The forward floor of a welded SF6 tank is a long, narrow flat that needs stiffening from inside.

- Floor: stainless 304, 3 mm thick, 305 mm from front wall to rear step and 982 mm between the side walls.
- Pressure: 0.5 bar above the room's, on the whole floor.
- Ends: ribs on the side walls face each other 932 mm apart; their lower edges lie 8 mm above the floor's inner face, and their flat faces start at 15 mm. The new part joins them.
- Height: live bars pass 78 mm above the floor's inner face and need 38 mm of clear gas.
- The tank is evacuated before filling, so no air may stay trapped.
- Sealed for 30 years, dry gas. Needed: 600 a year.

Unstiffened, the floor bends as a clamped strip: 0.05 × 305² / (2 × 3²) = 258 MPa, above the 210 MPa proof stress of 304. A rib along its middle takes part of that load to the side walls.

I use a channel of 3 mm stainless 304, laser cut and bent, 60 mm wide and 25 mm high. It stands on its two legs, so once welded down it forms a closed box with the floor, 28 mm deep overall. That is over half as stiff again as a flat bar on edge of the same weight and height. Being the floor's own steel, it welds without a mixed joint and is passivated with the tank.

At 25 mm it stays well under the 40 mm that the live bars leave. Its length, 932 mm, just fills the space between the side ribs, so the top 10 mm of each end can be welded to their flat faces. A 10 mm hole in the middle of the web lets the inside be evacuated and filled.

The rib is meant for 0.5 bar only. Evacuated in the open, the tank would bear about 1 bar from outside, twice that load. So it must be evacuated in a vacuum chamber, with the pressure outside kept within 0.5 bar of that inside.

CAD program (build123d, mm):

```python
"""Tank rib."""

import math
from build123d import *

WALL = 3
TANK_X = 494
INNER_X = TANK_X - WALL
RIB_W, RIB_H = 60, 25  # channels against the gas pressure
RIB_VENT = 10


def outline(*points):
    """A face through (u, v) or (u, v, corner radius)."""
    if sum(a[0] * b[1] - a[1] * b[0] for a, b in zip(points, points[1:] + points[:1])) < 0:
        points = points[::-1]
    corners = []
    for before, here, after in zip(points[-1:] + points[:-1], points, points[1:] + points[:1]):
        corner, radius = Vector(*here[:2]), here[2] if len(here) > 2 else 0
        if not radius:
            corners.append([corner])
            continue
        back, on = (Vector(*before[:2]) - corner).normalized(), (Vector(*after[:2]) - corner).normalized()
        half = math.radians(back.get_angle(on)) / 2
        leg, rise = radius / math.tan(half), radius / math.sin(half) - radius
        corners.append([corner + back * leg, corner + (back + on).normalized() * rise, corner + on * leg])
    edges = []
    for here, after in zip(corners, corners[1:] + corners[:1]):
        if len(here) > 1:
            edges.append(Edge.make_three_point_arc(*here))
        if (after[0] - here[-1]).length > 1e-6:
            edges.append(Edge.make_line(here[-1], after[0]))
    return Face(Wire(edges))


def discs(d, centres=((0, 0),)):
    return [Face(Wire.make_circle(d / 2, Plane((u, v, 0)))) for u, v in centres]


def folded(thick, *points, radius=None, shift=0):
    """The section of a bent sheet: the points follow one face, the metal lies to their left."""
    radius = radius or (thick if thick < WALL else math.ceil(1.25 * thick))
    ways = [(Vector(*b) - Vector(*a)).normalized() for a, b in zip(points, points[1:])]
    right, left = [], []
    for point, before, after in zip(points, ways[:1] + ways, ways + ways[-1:]):
        mitre = Vector(-before.Y - after.Y, before.X + after.X) / (1 + before.dot(after))
        turn = before.cross(after).Z
        radii = (0, 0) if abs(turn) < 1e-9 else (radius + thick, radius) if turn > 0 else (radius, radius + thick)
        for face, off, r in ((right, shift, radii[0]), (left, shift + thick, radii[1])):
            face.append((point[0] + mitre.X * off, point[1] + mitre.Y * off, r))
    return outline(*right, *left[::-1])


def laid(plane, way, sketches):
    faces = [plane * face for sketch in sketches for face in (sketch if isinstance(sketch, list) else [sketch])]
    return [face if face.normal_at().dot(Vector(way)) > 0 else -face for face in faces]


def side(x, *sketches):
    """Sketches in y and z, to be extruded toward +x."""
    return laid(Plane.YZ.offset(x), (1, 0, 0), sketches)


def level(z, *sketches):
    """Sketches in x and y, to be extruded toward +z."""
    return laid(Plane.XY.offset(z), (0, 0, 1), sketches)


def rib_section(high):
    return folded(WALL, (RIB_W / 2, 0), (RIB_W / 2, high), (-RIB_W / 2, high), (-RIB_W / 2, 0))


with BuildPart() as rib:
    extrude(side(0, rib_section(RIB_H)), INNER_X - RIB_H, both=True)
    extrude(level(RIB_H, discs(RIB_VENT)), -WALL, mode=Mode.SUBTRACT)

result = rib.part
```
